If the limit switch of a robot's lift fails, the motor could drive the carriage off its guide posts. This part sits on the end of each of three posts and stops it.

- Post: hardened steel, 30 mm across with a 1 mm chamfer; its end may be drilled and tapped.
- Carriage: slides on the post by a bronze bush, 36 mm outside. Above the bush is a recess 40 mm across, which must pass over the part.
- With the lift down, other parts turn 15 mm above the post's end; part and fixing stay below them.
- Upward blow: the lift drive can push with 20 kN, shared by the three.
- It comes off when the carriage is serviced. 6,000 a year.

A thick washer held by one screw is enough, and it comes off with one key. I laser-cut it from S355, tumble the edges and zinc plate it.

The outside is 38.5 mm: wide enough to cover the whole end of the bush, and 0.75 mm clear all round in the 40 mm recess. The 9 mm hole takes an M8 screw into the post. Its share of the blow, 6.7 kN, puts about 180 MPa in that screw.

Thickness is set by bending. The bush pushes up at about 16.5 mm radius, while the screw's head holds at 7. That is 6,700 × 9.5 / 44 = 1,450 N mm per mm, or 240 MPa in 6 mm plate, below the 355 MPa yield. At 4 mm it would be 540 and the disc would dish. With a low button head the stack is 10.4 mm high, inside the 15 allowed.

The part in FreeCAD (millimetres):

```python
"""Stop disc."""

import FreeCAD as App
import Part
from FreeCAD import Vector

STOP_BORE = 40
CLEAR = {3: 3.4, 4: 4.5, 5: 5.5, 6: 6.6, 8: 9}


def tube(outer, inner, z0, z1):
    base = Vector(0, 0, z0)
    body = Part.makeCylinder(outer / 2, z1 - z0, base)
    return body.cut(Part.makeCylinder(inner / 2, z1 - z0, base))


STOP_T = 6

disc = tube(STOP_BORE - 1.5, CLEAR[8], 0, STOP_T)

result = disc
Part.show(result)
```
